Six transistors under a robot joint's drive board switch 17 A and must pass their heat to an aluminium plate 15 mm below the board. They stand in two rows, 27.5 and 55.5 mm from the joint's axis, with a plug's solder pins hanging between the rows. The middle of both rows lies 11 mm to one side of the axis, and their distances and those of the threads are taken square to the rows. Each row is bedded in 2.5 mm of soft filler (4 W/mK), so that nothing presses on the board. A brake wheel turns on the plate, out to 32 mm radius and up to 3.5 mm; its nut reaches 20 mm radius. The plate offers two M3 threads 45 mm from the axis and 8 mm apart, centred on the rows. Design the heat path between filler and plate for 12,000 pieces a year.

The inner row stands right above the spinning brake wheel, so the path must arch over it. The whole shape is one constant section, which suits an extrusion in 6063, sawn to 28 mm and drilled twice.

The foot runs from 34 to 60.5 mm from the axis, 2 mm outside the wheel. From it a 3.5 mm thick arm reaches inward, its underside 4.5 mm over the plate and 1 mm over the wheel. Two lands, each 10 mm wide, rise to 12.5 mm under the rows and leave the 2.5 mm for the filler. Between them the top drops to 8 mm, which makes room for the solder pins and the two screw heads.

The thin arm costs little. Over 6.5 mm it resists heat with about 0.3 K/W, while the filler on one land has 2.5 mm / (4 W/mK x 280 mm²) = 2.2 K/W. A thicker arm would gain almost nothing.

CAD program (FreeCAD, mm):

```python
"""Large heat bridge. z = 0 is the plate, x counts from the joint's axis, and y = 0 is the middle of the rows, 11 mm beside that axis."""

import FreeCAD as App
import Part
from FreeCAD import Vector

LEAD = 0.5  # radius of the section's corners
CLEAR = {2.5: 2.9, 3: 3.4, 4: 4.5, 5: 5.5, 6: 6.6, 8: 8.5}

# The bridge carries the heat of the motor's transistors from the drive board to the rear plate.
LANDS = (27.5, 55.5)  # axis to the row of low and to the row of high transistors
LAND_W = 10
LENGTH = 28
TOE = 60.5  # axis to the outer edge of its foot

LOW_POST = 15
BRIDGE_H, BRIDGE_HEEL, BRIDGE_ARCH, FILLER_T = 8, 34, 4.5, 2.5  # heat bridge, its arch over the star wheel, and the gap filler on it
BRIDGE_SCREWS, BRIDGE_PITCH = 45, 8  # axis to its two screws, and their spacing
FOOT_M = 3


def make_heat_bridge():
    (low, high), half, top = LANDS, LAND_W / 2, LOW_POST - FILLER_T
    points = [
        (low - half, BRIDGE_ARCH),
        (BRIDGE_HEEL, BRIDGE_ARCH),
        (BRIDGE_HEEL, 0),
        (TOE, 0),
        (TOE, top),
        (high - half, top),
        (high - half, BRIDGE_H),  # the motor socket's pins stand between the lands
        (low + half, BRIDGE_H),
        (low + half, top),
        (low - half, top),
    ]
    section = Part.makePolygon([Vector(x, -LENGTH / 2, z) for x, z in points + points[:1]])
    bridge = Part.Face(section).extrude(Vector(0, LENGTH, 0))
    corners = [e for e in bridge.Edges if abs(e.CenterOfMass.y) < 1e-6]
    bridge = bridge.makeFillet(LEAD, corners)
    holes = [
        Part.makeCylinder(CLEAR[FOOT_M] / 2, top + 2, Vector(BRIDGE_SCREWS, side * BRIDGE_PITCH / 2, -1))
        for side in (-1, 1)
    ]
    return bridge.cut(holes)


result = make_heat_bridge()
Part.show(result)
```
